Lid over the electronics of a robot tool. It lies between the tool's housing and the robot's adapter plate.
- The housing has a recess 3.2 mm deep for it: a 61 mm square whose corners are cut off at 60 mm across, with 6 mm radii. The adapter plate lies flat on the housing's rim and must not touch the lid.
- Under it a rubber gasket surrounds a cavity of 44 mm square. The gasket is 1.5 mm thick in a groove 1.2 mm deep, and the lid has to press it flat against dripping coolant.
- Four M3 threads, 6.5 mm deep, in the recess floor at ±10 and ±26.25 mm from the centre.
- It comes off for service with a hand key.
- 400 a year; no forming tools.

A flat plate does this job, so the cover is laser-cut from 5052-H32, countersunk in a jig, tumbled and anodised. No tool has to be paid for.

- It is 3 mm thick in a 3.2 mm recess. The remaining 0.2 mm keeps the adapter plate on the housing's rim.
- I use the depth that is there, because the screws stand on two sides only and the plate must press the gasket along the other two unaided.
- The outline follows the recess with 0.25 mm of play all round.
- The four holes are countersunk at 90° for M3 heads, which then lie flush below the adapter. An 8 mm screw reaches 5 mm into the housing.
- The countersinks come within 0.7 mm of the edge, so they are drilled in a jig and not by eye.

The model, in FreeCAD:

```python
"""Cover."""

import math

import FreeCAD as App
import Part
from FreeCAD import Vector

CLEARANCE = {3: 3.4, 4: 4.5, 5: 5.5}  # ISO 273 medium
RECESS = 61
RECESS_DIAGONAL = 60
RECESS_R = 6
COVER_T, COVER_PLAY = 3, 0.25
COVER_SCREW = 3
COVER_SCREW_PITCH = (20, 52.5)
SUNK_HEAD_D = 6.72
COVER_SCREWS = [
    (x * COVER_SCREW_PITCH[0] / 2, y * COVER_SCREW_PITCH[1] / 2)
    for x in (-1, 1)
    for y in (-1, 1)
]


def octagon(across, diagonal, radius, height):
    a = across / 2
    b = diagonal / math.sqrt(2) - a
    corners = [(a, b), (b, a), (-b, a), (-a, b), (-a, -b), (-b, -a), (b, -a), (a, -b)]
    points = [Vector(x, y, 0) for x, y in corners]
    outline = Part.Face(Part.makePolygon(points + points[:1]))
    prism = outline.extrude(Vector(0, 0, height))
    upright = [e for e in prism.Edges if e.BoundBox.ZLength > height / 2]
    return prism.makeFillet(radius, upright)


def countersunk_hole(x, y):
    hole_r, head_r = CLEARANCE[COVER_SCREW] / 2, SUNK_HEAD_D / 2
    sink = head_r - hole_r  # 90 degree head
    hole = Part.makeCylinder(hole_r, COVER_T + 2, Vector(x, y, -1))
    head = Part.makeCone(hole_r, head_r, sink, Vector(x, y, COVER_T - sink))
    return hole, head


cover = octagon(
    RECESS - 2 * COVER_PLAY, RECESS_DIAGONAL - 2 * COVER_PLAY, RECESS_R - COVER_PLAY, COVER_T
)
for x, y in COVER_SCREWS:
    hole, head = countersunk_hole(x, y)
    cover = cover.cut(hole).cut(head)

result = cover
Part.show(result)
```
